The battery hatch on our drone needs a frame under its opening, to stiffen the edge and carry a seal. You're doing the front half. Datum: the opening's front edge, on the centreline, y aft. The opening is 240 mm wide with 28 mm corners, in a curved polycarbonate deck 1.5 mm thick; you'll get the deck surface as a file. Your half ends at y = 192.4, where the rear half starts.

The hatch is 1.5 mm thick too, lies flush with the deck and is 0.8 mm smaller all round. The seal is a foam strip, 6 mm wide and 3 mm high when free, which should be squeezed by about a third. From y = 14 aft, plywood side plates stand under you at 111 to 117 mm either side of the centre, their tops 6.1 mm below the deck's outside. Air pushes the whole hatch in with up to 85 N. It gets rained on. We need 60 a year.

The frame has to follow a doubly curved deck and hold a step at constant depth below it. At 60 a year that suits sintered PA12, which needs no tool and takes the curve straight from the deck's surface.

Outside the opening, a flange 11 mm wide and 4.4 mm thick is bonded under the deck, with 0.1 mm for glue. Inside it, a ledge 10 mm wide carries the seal. The ledge's top lies 3.6 mm below the deck's outside. The hatch's underside is at 1.5 mm, so the 3 mm foam is left 2.1 mm: squeezed by 30%. The ledge is wide enough for the 6 mm strip with 2 mm on each side.

The underside follows the deck at 6 mm depth, which leaves 0.1 mm over the side plates. The ledge is then 2.4 mm thick, ample for its share of 85 N spread round the rim. Nobody sees the part with the hatch shut, so it stays unpainted.

CAD program (CadQuery, mm):

```python
"""Front rim fore. In the aircraft's frame: the opening's front edge, the brief's datum, lies at y = -500, and z is up from the ground."""

import math
import cadquery as cq

BODY_WALL = 1.5
BOND = 0.1  # glue line under a skin
LIP = 2.0  # upright rim of a skin, above its parting
DRAFT, SKIRT = 2.0, 4.0  # of the forming tools
WING_Z = 516  # chord plane
ROOT_X = 315
JOINT_X = 1215
TIP_X = 2250
PLANFORM = [(ROOT_X, 0, 560), (JOINT_X, 27, 460), (TIP_X, 108, 388)]  # x, leading edge, trailing edge
THICKNESS, CAMBER = 0.12, 0.028
NOSE_Y, TAIL_Y = -862, 945
FUSELAGE = [(NOSE_Y, 0, 394, 394), (-840, 42, 409, 377), (-800, 73, 427, 359), (-735, 101, 456, 337), (-620, 128, 495, 303), (-490, 143, 525, 274), (-340, 149, 549, 258), (-200, 150, 563, 256),
            (-30, 150, 574, 256), (160, 150, 581, 256), (370, 147, 576, 256), (590, 136, 557, 258), (750, 124, 536, 268), (860, 114, 515, 297), (920, 86, 496, 370), (TAIL_Y, 0, 473, 473)]
NOSE_DROOP, TAIL_DROOP, FRONT_KINK, REAR_KINK = 8.2, 6.8, -12, 586  # the chine falls from the wing toward both ends; the deck is parted at each kink
DECK_FULL = 2.1
FRONT_BLEND = (ROOT_X, -200, 165, 200)  # centre and half axes of the root's blends, in plan
REAR_BLEND = (215, 660, 85, 89)
FRONT_HATCH = (120, -500, -55, 28)
RIM_OUT = 11
RIM_IN = 10
RIM_SEAT = 3.5
RIM_DEPTH = 6
FAR = 1200


def sin(degrees):
    return math.sin(math.radians(degrees))


def cos(degrees):
    return math.cos(math.radians(degrees))


def tan(degrees):
    return math.tan(math.radians(degrees))


def mix(a, b, share):
    return a + (b - a) * share


def ease(share):
    share = min(max(share, 0), 1)
    return share * share * (3 - 2 * share)


def steps(a, b, count):
    return [mix(a, b, k / count) for k in range(count + 1)]


def row_at(rows, at, key=lambda v: v):
    """The row at a station, on curves that pass through the given rows and never overshoot them."""
    places = [key(row[0]) for row in rows]
    k = min(max(sum(place <= key(at) for place in places) - 1, 0), len(rows) - 2)
    length = places[k + 1] - places[k]
    t = (key(at) - places[k]) / length

    def slope(j, i):
        rates = [(rows[m + 1][i] - rows[m][i]) / (places[m + 1] - places[m]) for m in (j - 1, j) if 0 <= m < len(rows) - 1]
        return 2 * rates[0] * rates[-1] / (rates[0] + rates[-1]) if rates[0] * rates[-1] > 0 else 0

    return [mix(rows[k][i], rows[k + 1][i], t * t * (3 - 2 * t)) + length * t * (1 - t) * ((1 - t) * slope(k, i) - t * slope(k + 1, i)) for i in range(1, len(rows[0]))]


def bow(angle, full):
    """A point of the unit superellipse: full is 2 for a circle and 4 for a rounded square."""
    radius = (abs(cos(angle)) ** full + abs(sin(angle)) ** full) ** (-1 / full)
    return radius * cos(angle), radius * sin(angle)


def pacing(rows):
    """Mean run along rows of points, so that the sections of a loft share their knots."""
    runs = []
    for row in rows:
        run = [0.0]
        for a, b in zip(row, row[1:]):
            run.append(run[-1] + (b - a).Length)
        runs.append(run)
    return [sum(column) / len(rows) for column in zip(*runs)]


def inset(grid, depth):
    """The points of a skin that arches upward, moved inward along its normals."""

    def rate(line, k):
        if 0 < k < len(line) - 1:
            before, after = line[k] - line[k - 1], line[k + 1] - line[k]
            return before * (after.Length / before.Length) + after * (before.Length / after.Length)
        way = 1 if k == 0 else -1
        return ((line[k + way] - line[k]).normalized() * 1.5 - (line[k + 2 * way] - line[k + way]).normalized() * 0.5) * way

    columns = list(zip(*grid))
    normals = [[rate(row, j).cross(rate(columns[j], i)).normalized() for j in range(len(row))] for i, row in enumerate(grid)]
    inward = -math.copysign(1, normals[len(grid) // 2][len(grid[0]) // 2].z)
    out = []
    for i, (row, ways) in enumerate(zip(grid, normals)):
        moved = [p + n * (inward * depth) for p, n in zip(row, ways)]
        for end in (0, -1):  # the rim is upright, so its inside lies a whole wall further in
            along = rate(columns[end], i)
            across = cq.Vector(-along.y, along.x, 0).normalized()
            across = across * math.copysign(1, across.dot(row[len(row) // 2] - row[end]))
            short = depth - (moved[end] - row[end]).dot(across)
            for j in range(len(row) // 2):
                k = j if end == 0 else -1 - j
                moved[k] = moved[k] + across * (short * 0.6 ** j)
        out.append(moved)
    return out


def plug(grid, level, depth):
    """The solid under a skin, smaller by depth all round. It reaches a little past the parting, whose height is a function of y."""
    sections, pace = [], pacing(grid)
    for k, (drawn, row) in enumerate(zip(grid, inset(grid, depth))):
        across = (drawn[0] - drawn[-1]).normalized()
        if k in (0, len(grid) - 1):  # the ends stay flat
            normal = across.cross(cq.Vector(0, 0, -1)).normalized()
            station = sum(p.dot(normal) for p in row) / len(row)
            row = [p + normal * (station - p.dot(normal)) for p in row]
        flare = across * (tan(DRAFT) * SKIRT)
        feet = [row[-1] - flare, cq.Vector(0, row[len(row) // 2].y, 0), row[0] + flare]
        feet = [cq.Vector(p.x, p.y, level(p.y) - SKIRT - depth) for p in feet]
        sections.append(cq.Wire.assembleEdges([
            cq.Edge.makeSpline(row, parameters=pace),
            cq.Edge.makeLine(row[-1], feet[0]),
            cq.Edge.makeSpline(feet),
            cq.Edge.makeLine(feet[-1], row[0]),
        ]))
    return cq.Solid.makeLoft(sections)


def half_thickness(share):
    """NACA four-digit thickness, for a section as thick as it is long."""
    share = min(max(share, 0), 1)
    return 5 * (0.2969 * share ** 0.5 - 0.126 * share - 0.3516 * share ** 2 + 0.2843 * share ** 3 - 0.1036 * share ** 4)


def camber(share):
    return CAMBER * (1 - ((share - 0.4) / (0.4 if share < 0.4 else 0.6)) ** 2)


def wing_height(share, chord):
    return LIP + chord * (camber(share) + (THICKNESS - 2 * LIP / chord) * half_thickness(share))


def wing_edges(x):
    """Leading and trailing edge at x."""
    a, b = PLANFORM[:2] if x <= JOINT_X else PLANFORM[1:]
    return [mix(a[i], b[i], (x - a[0]) / (b[0] - a[0])) for i in (1, 2)]


def chine(y):
    """Height of the fuselage's widest line."""
    return WING_Z + min(y - FRONT_KINK, 0) * tan(NOSE_DROOP) - max(y - REAR_KINK, 0) * tan(TAIL_DROOP)


def fuselage_angle(y):
    return math.degrees(math.acos(1 - 2 * (y - NOSE_Y) / (TAIL_Y - NOSE_Y)))


def fuselage_y(angle):
    return mix(NOSE_Y, TAIL_Y, (1 - cos(angle)) / 2)


def fuselage_row(y):
    return row_at(FUSELAGE, y, fuselage_angle)


def stub_height(x, y):
    """The wing's surface carried inboard round the root's blends."""
    (fx, fy, fa, fb), (rx, ry, ra, rb) = FRONT_BLEND, REAR_BLEND
    front, back = wing_edges(x)
    ahead = y - front if x >= fx else math.hypot((fx - x) * fb / fa, y - fy) - fb
    behind = back - y if x >= rx else math.hypot((rx - x) * rb / ra, ry - y) - ry + wing_edges(rx)[1]
    ahead, behind = max(ahead, 0), max(behind, 0)
    return chine(y) + wing_height(ahead / (ahead + behind), ahead + behind)


def deck_section(spine, x, y, winged):
    """From the rim at (x, y) over the spine to the other rim. In plan it bends toward the wing's edges; winged is 0 on the plain body and 1 on the wing."""
    crown = lambda at: fuselage_row(at)[1]
    points = []
    for angle in steps(0, 180, 28):
        u, v = bow(angle, mix(DECK_FULL, 2, winged))
        px, py = u * x, mix(spine, y, u * u)
        body = mix(chine(y) + LIP, crown(spine) + LIP * ease(1 - x / 60), v)
        wing = mix(crown(py), stub_height(abs(px), py), ease(abs(px) / min(x, 230))) if winged else body
        points.append(cq.Vector(px, py, mix(body, wing, winged)))
    return points


def deck_grid():
    """The back of the fuselage with both wing stubs."""
    (fx, fy, fa, fb), (rx, ry, ra, rb) = FRONT_BLEND, REAR_BLEND
    plain = lambda angles: [(y, fuselage_row(y)[0], y, 0) for y in map(fuselage_y, angles)]
    stations = plain([2, 4.5, 8, 12, 17, *steps(23, fuselage_angle(fy - 50), 8)])
    stations += [(fy + fb * sin(a) + 140 * (a / 90) ** 2, fx - fa * cos(a), fy + fb * sin(a), ease(a / 55)) for a in steps(0, 90, 7)]
    for spine, x, t in ((160, 352, 0), (180, 388, 0.02), (202, 418, 0.1), (226, 436, 0.22), (252, 444, 0.35), (280, 446, 0.48), (308, 444, 0.61), (334, 436, 0.74), (358, 420, 0.87), (380, 395, 0.97), (402, 360, 1), (424, 322, 1), (446, 285, 1), (468, 249, 1)):
        stations.append((spine, x, mix(*wing_edges(x), (1 - cos(180 * t)) / 2), 1))
    depth = ry - wing_edges(rx)[1]
    stations += [(ry - depth * cos(a) - 80 * (1 - a / 90) ** 2, rx - ra * depth / rb * sin(a), ry - depth * cos(a), ease((90 - a) / 75)) for a in steps(0, 90, 4)]
    stations += plain([*steps(fuselage_angle(ry + 40), 168, 5), 172, 175.5, 178])
    return [deck_section(*station) for station in stations]


def deck_plug(depth):
    return plug(deck_grid(), chine, depth)


GLUED = BODY_WALL + BOND  # depth of what is bonded under a skin


def hatch_block(hatch, grow=0.0):
    """The hatch's outline, grown all round and carried up through the deck."""
    half, front, back, radius = hatch
    return (
        cq.Workplane("XY", origin=(0, (front + back) / 2, 0))
        .rect(2 * (half + grow), back - front + 2 * grow)
        .extrude(FAR)
        .edges("|Z")
        .fillet(radius + grow)
    )


RIM_SPLIT = sum(FRONT_HATCH[1:3]) / 2 - 30  # the long rim is sintered in two halves
hatch = FRONT_HATCH
y0 = -FAR
y1 = RIM_SPLIT - BOND / 2

fore = cq.Workplane("XY", origin=(-FAR, y0, 0)).box(2 * FAR, y1 - y0, FAR, centered=False)
opening = hatch_block(hatch).cut(cq.Workplane(obj=deck_plug(RIM_SEAT + BOND)))

rim = (
    hatch_block(hatch, RIM_OUT)
    .cut(hatch_block(hatch, -RIM_IN))
    .intersect(fore)
    .intersect(cq.Workplane(obj=deck_plug(GLUED)))
    .cut(cq.Workplane(obj=deck_plug(RIM_DEPTH)))
    .cut(opening)
)

result = rim
```
